A gripper finger is kept square by a strut that can stretch 8 mm against a spring. We need the strut's outer body, 2,000 a year, measured along it from its pivot.

The pivot is a 5 mm pin in two flanged bushes, 6 mm outside, with flanges 0.5 thick, between walls 10.4 mm apart. From 8 mm outward the slot is 13.4 mm wide. Behind the pivot, an arm passes 5.3 mm from its axis. Inside lie a plunger head, 9.1 mm across, starting at 9.5 mm, and an 8.9 mm spring from 12 to 39 mm. A cap with an M10 × 0.75 thread closes the end at 44.5 mm and enters 5.5 mm.

The strut takes 300 N in compression and 500 N in tension. A rare knock on the fingertip bends it with up to 8 N m. It is exposed to dust and coolant.

The slot allows little more than 12 mm of diameter, and the spring and plunger head need a 9.25 mm bore. That leaves a wall of 1.4 mm, and 1 mm behind the thread. There 8 N m gives 8,000 / 88 = 91 MPa, so 7075 is ample and keeps the finger light.

The bore stops 9 mm from the pivot, half a millimetre below the plunger's head. This leaves 6 mm of solid metal up to the bush holes. The thread is cut 7 mm deep, so that the cap seats on the end and not on the last turn.

At the pivot, two flats make the barrel 9.2 mm wide. With the bush flanges that leaves 0.1 mm at each wall. The nose is rounded and ends 4.7 mm behind the pivot, 0.6 mm clear of the arm. The barrel is turned with bore and thread in one chucking, and the flats and nose are milled afterwards.

The model, in OpenSCAD:

```openscad
// Strut barrel.

$fn = 96;

LEAD_IN = 0.3;  // chamfer at the mouths of the bush holes
// bush at the pivot
DOWEL_BUSH_OUTSIDE = 6;
DOWEL_BUSH_FLANGE_T = 0.5;
END_PLAY = 0.1;  // beside each flange
ARM_SLOT_Y = 5.2;
DOWEL_GAP = DOWEL_BUSH_FLANGE_T + END_PLAY;
BARREL_D = 12;
BARREL_END = 44.5;
BARREL_NOSE = 4.7;
BARREL_FLATS = 2 * (ARM_SLOT_Y - DOWEL_GAP);
BARREL_FLAT_END = 8;
BARREL_BORE = 9.25;
BARREL_FLOOR = 9;
CAP_THREAD = 10;
CAP_PITCH = 0.75;
CAP_DEPTH = 5.5;
eps = 0.01;

// A hole down from the origin, with a chamfered mouth.
module hole(d, depth, lead = LEAD_IN) {
    translate([0, 0, -depth])
        cylinder(d = d, h = depth + eps);
    if (lead > 0)
        translate([0, 0, -lead])
            cylinder(r1 = d / 2, r2 = d / 2 + lead + eps, h = lead + eps);
}

// The barrel's round nose, seen along the pin.
module barrel_side() {
    r = (BARREL_D + 0.1) / 2;
    translate([0, -BARREL_NOSE])
        hull()
            for (y = [r, 2 * BARREL_END - r])
                translate([0, y])
                    circle(r);
}

difference() {
    intersection() {
        translate([0, 0, -BARREL_D])
            cylinder(d = BARREL_D, h = BARREL_END + BARREL_D);
        rotate([90, 0, 0])
            linear_extrude(2 * BARREL_D, center = true)
                barrel_side();
    }

    // flats
    for (way = [-1, 1])
        translate([0, way * (BARREL_FLATS + BARREL_D) / 2, BARREL_FLAT_END - BARREL_D])
            cube([BARREL_D, BARREL_D, 2 * BARREL_D], center = true);

    // pivot bushes
    for (way = [-1, 1])
        translate([0, way * BARREL_FLATS / 2, 0])
            rotate([-90 * way, 0, 0])
                hole(DOWEL_BUSH_OUTSIDE, BARREL_FLATS);

    // bore and cap thread
    translate([0, 0, BARREL_END]) {
        hole(BARREL_BORE, BARREL_END - BARREL_FLOOR, 0);
        hole(CAP_THREAD, CAP_DEPTH + 2 * CAP_PITCH, 0.1);
    }
}
```
